To keep a hand-moved table from turning, a cross of ground Ø8 h6 rods runs between guide rollers on the base and on the plate above, and this hub joins the rods square and in one plane. Measured from its centre, one shaft 196 mm long passes through along x, and two rods 70 mm long start 8 mm out along y, each meeting its rollers at about 56 mm; a push of 10 N at the table's rim, 115 mm out, must not loosen them. There is room for 8 mm above the rod axes and 13 mm below, but from 4 mm above them a roller arm comes as near as 29 mm, measured toward +x and +y at 30° from the shaft; we build 150 a year.

The hub has to hold three rods square without play, in a low gap. The load is small: 10 × 115 / 112 = 10 N at each short rod's roller. Aluminium 6061 is enough, milled from plate.

It is 44 mm square, which gives each short rod a seat from 8 to 22 mm, 14 mm long. The seats are reamed to 7.98 mm for a press fit, and opposite ones in line, so the cross comes out straight without adjustment. At 12 mm thick there are 2 mm of metal over and under each rod, and 2 mm of air to the plate above.

The corners have 12 mm radii because of the roller arm. A square corner would reach 22 × (cos 30° + sin 30°) = 30 mm in its direction and hit it at 29; the rounded one reaches 25.7. A Ø14 hole at the crossing lets the air out as the short rods are pressed in.

The model, in build123d:

```python
"""Cross hub."""

from build123d import *

UP = (0, 0, 1)
RIGHT = (1, 0, 0)
BACK = (0, 1, 0)
HERE = Location()
CUT = Mode.SUBTRACT


def at(x, y, z, way=UP):
    """A place whose z axis points along way."""
    return Location(Plane((x, y, z), x_dir=BACK if abs(way[0]) == 1 else RIGHT if way[0] == 0 else None, z_dir=way))


PRESS = 0.02  # the rods' seats are reamed this much under their size
CROSS_HUB = 44
CROSS_ROD_D = 8


def outline(points):
    """A face through corners (u, v) or (u, v, radius)."""
    with BuildSketch() as sketch:
        turn = sum(a[0] * b[1] - b[0] * a[1] for a, b in zip(points, [*points[1:], points[0]]))
        Polygon(*[p[:2] for p in (points if turn > 0 else points[::-1])], align=None)
        for u, v, radius in (p for p in points if len(p) == 3 and p[2] > 0):
            fillet(sketch.vertices().sort_by_distance((u, v, 0))[0], radius)
    return sketch.face()


def rect(u0, u1, v0, v1, radius=0):
    return [(u0, v0, radius), (u1, v0, radius), (u1, v1, radius), (u0, v1, radius)]


def across(axis, value):
    """The sketch plane square to an axis: X takes (y, z), Y takes (x, z), Z takes (x, y)."""
    return {"X": Plane.YZ.offset(value), "Y": Plane.XZ.offset(-value), "Z": Plane.XY.offset(value)}[axis]


def slab(axis, start, end, points, mode=Mode.ADD):
    """Extrudes an outline along an axis."""
    extrude(across(axis, start) * outline(points), amount=end - start, dir={"X": RIGHT, "Y": BACK, "Z": UP}[axis], mode=mode)


def boss(places, d, start, end, mode=Mode.ADD):
    """Cylinders between two heights on the z axis of each place."""
    with Locations(*[place * Pos(0, 0, (start + end) / 2) for place in (places if isinstance(places, list) else [places])]):
        Cylinder(d / 2, abs(end - start), mode=mode)


def bore(places, d, start, end):
    boss(places, d, start, end, CUT)


with BuildPart() as hub:
    slab("Z", -6, 6, rect(-CROSS_HUB / 2, CROSS_HUB / 2, -CROSS_HUB / 2, CROSS_HUB / 2, 12))
    bore([at(0, 0, 0, RIGHT), at(0, 0, 0, BACK)], CROSS_ROD_D - PRESS, -CROSS_HUB, CROSS_HUB)
    bore(HERE, 14, -6, 6)

result = hub.part
```
